Design the head of a Christmas elf about 140 mm tall: a friendly face with pointed ears, in one skin colour and with no paint.

Datum: the top face of the collar, on the figure's axis. From it rises a round spigot, 18.8 mm in diameter and 4 mm high, with a flat at the back 8.4 mm from the axis. A 4 mm square rod, centred 3.5 mm to the elf's right of the axis, moves up and down inside and reaches 12.8 mm above the datum. On top go a hat brim, 6.2 mm high, and above it the hat with a seat 2.7 mm deep. Both have a 22.2 mm bore with a flat at the back 10.1 mm from the axis. The hat leans, so it must not turn. Balls fly past in front, no nearer than 19 mm from the axis. There is no load beyond handling. 100 a year.

Without paint, the face has to work by light and shadow. The eyes are hollows about 1 mm deep, the cheeks and nose stand out, and seven short grooves make a fringe. The nose reaches about 16 mm from the axis, 3 mm short of the balls' path.

The head is a barrel 30 mm across and 14 mm high. A 19 mm bore runs right through: it fits the collar's spigot and leaves the rod free to rise. On top, a 22 mm spigot stands 8.6 mm high, through the brim and 2.4 mm into the hat, with a 1.5 mm wall. Flats at the back of bore and spigot set the face forward and fix the hat's lean.

It is PLA in skin colour, printed upright in 0.12 mm layers for the face. The ears' undersides climb at about 47°, so they grow out without support.

CAD program (build123d, mm):

```python
"""Head."""

from math import cos, radians, sin
from build123d import *

lead_in = 0.4
head_r = 15
head_h = 14
head_bore = 19
crown_d = 22
head_spigot = 2.4
eye_angle, eye_z, eye_r, cheek_z, cheek_r, ear_reach, ear_t = 20, 5.7, 2.9, 3.5, 3.4, 19.5, 2.2
locks, lock_pitch, lock_z, lock_d, lock_l = 7, 9, 9.5, 1.5, 2.6
nose_sections = [(0.3, 12.4, 2.2, 1.1), (2, 13.2, 2.2, 2.6), (6.2, 13.2, 0.9, 1.5)]  # height, distance from the axis, half width, half depth
brim_h = 6.2


def polar(r, angle, centre=(0, 0)):
    return centre[0] + r * cos(radians(angle)), centre[1] + r * sin(radians(angle))


def front(y):
    """A sketch plane seen from the front: x across, z up, extruding forward."""
    return Plane.XZ.offset(-y)


def flatted(d, flat, gap=0, rotation=0):
    """A round section with a keying flat underneath, larger all round by the gap."""
    with BuildSketch() as section:
        Circle(d / 2 + gap)
        with Locations(polar(flat + gap, rotation - 90)):
            Rectangle(2 * d, d, rotation, align=(Align.CENTER, Align.MAX), mode=Mode.SUBTRACT)
    return section.sketch


def neck_section(d, gap=0):
    """The flat at the back of each spigot sets the face and the hat's lean."""
    return flatted(d, d / 2 - 1, gap, 180)


def on_face(angle, r, z):
    return Location((*polar(r, angle - 90), z), (0, 0, angle))

with BuildPart() as head:
    with BuildSketch(front(0)):
        with BuildLine():
            ThreePointArc((head_r - 2.4, 0), (head_r, head_h / 2), (head_r - 1.2, head_h))
            Polyline((head_r - 1.2, head_h), (0, head_h), (0, 0), (head_r - 2.4, 0))
        make_face()
    revolve(axis=Axis.Z)
    for way in (-1, 1):
        with Locations(on_face(way * (eye_angle + 2), head_r - cheek_r - 0.1, cheek_z)):
            Sphere(cheek_r)
        with Locations(on_face(way * eye_angle, head_r + eye_r - 1, eye_z + 0.3)):
            Sphere(eye_r, mode=Mode.SUBTRACT)
        with BuildSketch(front(0)):
            Polygon((way * (head_r - 2), eye_z - 1.5), (way * ear_reach, head_h - 2.8), (way * (head_r - 2), head_h - 2.5), align=None)
        extrude(amount=ear_t / 2, both=True)
    for z, out, half_w, half_d in nose_sections:
        with BuildSketch(Plane((0, -out, z))):
            Ellipse(half_w, half_d)
    loft()
    # Fringe
    with Locations([on_face(lock_pitch * (k - locks // 2), head_r + 0.35, lock_z) for k in range(locks)]):
        Cylinder(lock_d / 2, lock_l, rotation=(-7, 12, 0), mode=Mode.SUBTRACT)
    # Keyed spigot for brim and hat, and bore for the collar's
    with BuildSketch(Plane.XY.offset(head_h)):
        add(neck_section(crown_d))
    extrude(amount=brim_h + head_spigot)
    chamfer(head.faces().sort_by(Axis.Z)[-1].edges(), lead_in)
    with BuildSketch():
        add(neck_section(head_bore))
    extrude(amount=2 * head_h, mode=Mode.SUBTRACT)

result = head.part
```
